Two wheel arms of a delivery robot, left and right, swing independently about one crosswise axis. Design what they swing on; 2,000 robots are built a year.

Positions are measured from the robot's middle, the same on both sides:
- Supports on a 4 mm base plate: bored 12 H7, from 106.8 to 122.8 mm, each with a set screw from above.
- Arm: centre at 138 mm, running on two plain bushes of 12 mm bore.
- Outside the arm lies a shim ring, 12 x 18 x 1 mm, from 153.2 to 154.2 mm. It must be held there against 200 N outward.
- The tyre begins at 162.5 mm.
- Worst load on one arm: 650 N at the wheel, 47 mm outboard of the arm's centre, with 280 N at the arm's centre.
- Arms swing 8 degrees each way. Indoor air, no lubrication.

A separate stub in each 16 mm support would lever on the thin base plate. One shaft through both supports turns the wheel's moment into a pair of forces 230 mm apart.

That moment is 650 N x 47 mm + 280 N x 15 mm = 35 N m at the support's face. On 11.95 mm diameter (168 mm³) it gives 208 MPa. S235 would leave hardly any margin, so the shaft is C45, which yields at about 340 MPa.

It is cut to 316 mm, faced, chamfered 0.5 mm and grooved in the lathe. It is then ground to 11.95 mm, which gives the bushes 0.05 mm of play, and blackened.

A groove of 11.5 x 1.1 mm near each end takes a standard circlip just outside the shim. It lies outboard of the arm, where the shaft is not bent. The ends stop at 158 mm, 4.5 mm short of the tyres.

CAD program (CadQuery, mm):

```python
"""Pivot shaft. It stands still in both pivot blocks. Each arm swings on it by itself, so that each drive wheel follows the floor on its own spring."""

import cadquery as cq

CHAMFER, RUNNING_PLAY = 0.5, 0.05
ARM_X = 138
ARM_W = 28
PIVOT_D = 12
PIVOT_END_PLAY = 0.2
PIVOT_SHAFT_D = PIVOT_D - RUNNING_PLAY
PIVOT_SHAFT_L = 316
PIVOT_SHIM = (18, PIVOT_D, 1)
CIRCLIP_T, CIRCLIP_GROOVE_D, CIRCLIP_GROOVE_W = 1, 11.5, 1.1  # DIN 471
BUSH_FLANGE = 1
PIVOT_SHIM_X = ARM_X + ARM_W / 2 + BUSH_FLANGE + PIVOT_END_PLAY
CIRCLIP_X = PIVOT_SHIM_X + PIVOT_SHIM[2]
CIRCLIP_GROOVE_X = CIRCLIP_X + CIRCLIP_T - CIRCLIP_GROOVE_W


def ring(outer, inner, low, high):
    """Makes a ring about z, by its diameters and heights."""
    return cq.Workplane("XY", origin=(0, 0, low)).circle(outer / 2).circle(inner / 2).extrude(high - low)


shaft = (
    cq.Workplane("XY")
    .cylinder(PIVOT_SHAFT_L, PIVOT_SHAFT_D / 2)
    .faces("<Z or >Z")
    .edges()
    .chamfer(CHAMFER)
)
for low in (-CIRCLIP_GROOVE_X - CIRCLIP_GROOVE_W, CIRCLIP_GROOVE_X):
    shaft = shaft.cut(ring(PIVOT_D, CIRCLIP_GROOVE_D, low, low + CIRCLIP_GROOVE_W))

result = shaft
```
